A 7.5 mm lead leaves a motor's rear cover square to a sloping face, and the exit must keep out dust and water jets. Take as datum the point where the lead's centre crosses that face.

The seat is a pocket in the face, 12.8 wide at its mouth and narrowing by 2° a side. Its end wall is 5.2 up the slope. The lead's ferrule has a flange, 9.8 across, whose face lies 3.5 deep. Two ribs carry the flange; round it the pocket has no floor, but opens into the channel for the lead's wires, which also cuts off the end wall at 1.9 deep. Down the slope the pocket is open, as far as a plane that crosses the sloping face 6.0 from the datum and leans away from the lead with depth, at 58° to the face. From 2.6 deep on, a flat seal on the next housing lies in that plane.

A flat clamp is screwed down on the face over everything. Oil mist and 40 °C are normal. 50,000 a year.

Three gaps need closing at once: round the lead, round the pocket, and against the flat seal in front. One block of NBR, moulded oversize, does all three when the clamp comes down.

It is 13.4 mm wide at the top against the pocket's 12.8, and 0.3 too long at the end wall. It stands 0.5 proud of the face and is 4.0 thick, so the clamp squeezes it by an eighth over the ferrule's flange. Beyond the flange only the ends of the ribs back it from below, 0.3 lower, and there the seal round the pocket rests on the oversize at the walls. Across the block that is 0.6 in 13.4, or 4.5%, and the end wall meets only the upper 1.9 of its 3.5. The hole is 7.0 mm, 0.25 a side under the lead.

The front follows the plane of the flat seal. That leaves a sharp lower edge of 58°, which is cut back by 0.6. Only about 0.4 mm of the front then meets the flat seal, so this joint needs a test with water jets, and so does the seal round the pocket. The sides taper by 2° like the pocket.

The part in CadQuery (millimetres):

```python
"""Encoder grommet. The clamp squeezes it onto the lead, into its seat and against the gasket."""

import math
import cadquery as cq

GABLE_LEAN = 2
GABLE_SLOPE = 32
ENCODER_LEAD_D = 7.5
LEAD_UP_SLOPE = 6
GROMMET_WIDE, GROMMET_END, GROMMET_HIGH, GROMMET_PROUD = 12.8, 5.2, 3.8, 0.5
GROMMET_TIGHT, LEAD_TIGHT = 0.3, 0.25  # a side: the grommet in its seat, and on its lead
FERRULE_WALL = 0.3


def polar(radius, angle):
    return radius * math.cos(math.radians(angle)), radius * math.sin(math.radians(angle))


NOSE_WAY = (-polar(1, GABLE_SLOPE)[0], 0, polar(1, GABLE_SLOPE)[1])  # the motor's forward; from the datum, x runs up the slope and z out of the face


def grommet_block(tight=0):
    """The grommet's seat, or grown by tight its outside, in the slope's frame; its front stands on the plane of the flat seal."""
    top = cq.Plane(origin=(0, 0, GROMMET_PROUD), xDir=(1, 0, 0), normal=(0, 0, -1))
    nose = cq.Plane(origin=(-LEAD_UP_SLOPE, 0, 0), xDir=(0, 1, 0), normal=NOSE_WAY)
    return (
        cq.Workplane(top)
        .center(GROMMET_END + tight - 2 * GROMMET_END, 0)
        .rect(4 * GROMMET_END, GROMMET_WIDE + 2 * tight)
        .extrude(GROMMET_HIGH + GROMMET_PROUD, taper=GABLE_LEAN)
        .cut(cq.Workplane(nose).rect(40, 40).extrude(20))
    )


below = cq.Workplane("XY").workplane(offset=FERRULE_WALL - GROMMET_HIGH).rect(40, 40).extrude(-5)

result = (
    grommet_block(GROMMET_TIGHT)
    .cut(below)
    .edges("<X")
    .chamfer(0.6)
    .faces(">Z")
    .workplane(origin=(0, 0, 0))
    .hole(ENCODER_LEAD_D - 2 * LEAD_TIGHT)
)
```
